Two of these carry an incubator's inner glass door, one at the top and one at the bottom. The pivot's axis is the datum.

- Pivot: a screw with an 8 mm shoulder. At the lower hinge, where a washer carries the door, 38.4 mm of shoulder is free.
- Glass: 5 mm toughened, with its front face 11 mm behind the axis. It has an 8.2 mm hole 23 mm from the axis. A 36 mm square plate behind it and an M4 x 16 screw from the back clamp it. The screw's head seats 20 mm behind the axis, and a soft pad 1 mm thick lies on each face of the glass.
- The door weighs 3 kg, centred 240 mm from the axis. The hinges are 385 mm apart.
- It must stop at 105 degrees. The cabinet's front edge is 26 mm in front of the axis and 12 mm to the side away from the glass.
- From 20 mm out, the outer door's inside comes to 8 mm in front of the axis.

6,000 a year.

Everything this hinge does can be drawn in one cross-section: a knuckle, a flat cheek for the glass and a rib as the stop. So it is an aluminium extrusion, sawn to 37 mm and drilled. That length leaves 1.4 mm of play at the lower hinge.

The weight pulls on each hinge sideways with only 3 x 9.81 x 240 / 385 = 18 N. A 15 mm knuckle with an 8.1 mm bore is ample.

The cheek is 6 mm thick, which gives the M4 screw one and a half diameters of thread, and its tip ends flush. The cheek's face lies 10 mm behind the axis, to leave 1 mm for the pad. It reaches 41 mm out, as far as the clamping plate behind.

When the door has turned 105 degrees, the cabinet's edge lies 28 mm along the cheek. The rib stands there and meets it. The rib reaches 4.9 mm in front of the axis, 3 mm short of the outer door.

The model, in FreeCAD:

```python
"""Glass hinge. A loose plate clamps the pane to its cheek; its rib meets the frame's edge when the glass stands open."""

import math

import FreeCAD as App
import Part
from FreeCAD import Vector

FRONT = 40
RECESS_W = 516
PANE_Y = 77
GLASS_OPEN = 105
GLASS_X = 246
GLASS_Y = 66
CLAMP_W = 36
CLAMP_H = 37
CLAMP_SCREW = -23
CLAMP_CHEEK = 6
PAD_SET = 1
KNUCKLE_BORE = 8.1
KNUCKLE_R = 7.5
Y = Vector(0, 1, 0)
Z = Vector(0, 0, 1)


back, end = PANE_Y - GLASS_Y - PAD_SET, CLAMP_SCREW - CLAMP_W / 2
front, stop = back - CLAMP_CHEEK, App.Rotation(Z, -GLASS_OPEN).multVec(Vector(RECESS_W / 2 - GLASS_X, FRONT - GLASS_Y, 0)).y
low = -CLAMP_H / 2

# The cheek's front face and its end by the pivot run into the round knuckle, one at each end of its arc
knuckle_front = Vector(-math.sqrt(KNUCKLE_R**2 - front**2), front, low)
knuckle_back = Vector(5, math.sqrt(KNUCKLE_R**2 - 5**2), low)
outline = Part.makePolygon([
    knuckle_back,
    Vector(5, back, low),
    Vector(end, back, low),
    Vector(end, front, low),
    Vector(-32, front, low),
    Vector(-32, stop, low),
    Vector(-27.2, stop, low),
    Vector(-27.2, front, low),
    knuckle_front,
])
arc = Part.Arc(knuckle_front, Vector(0, -KNUCKLE_R, low), knuckle_back).toShape()
hinge = Part.Face(Part.Wire(outline.Edges + [arc])).extrude(Z * CLAMP_H)

# Upright edges, except the two at the rib's tip
corners = [e for e in hinge.Edges if e.BoundBox.ZLength > CLAMP_H - 0.1 and e.CenterOfMass.y > front - 0.1]
hinge = hinge.makeFillet(0.5, corners)

hinge = hinge.cut(Part.makeCylinder(KNUCKLE_BORE / 2, CLAMP_H + 2, Vector(0, 0, low - 1), Z))
hinge = hinge.cut(Part.makeCylinder(4 / 2, 16, Vector(CLAMP_SCREW, back - 8, 0), Y))

result = hinge
Part.show(result)
```
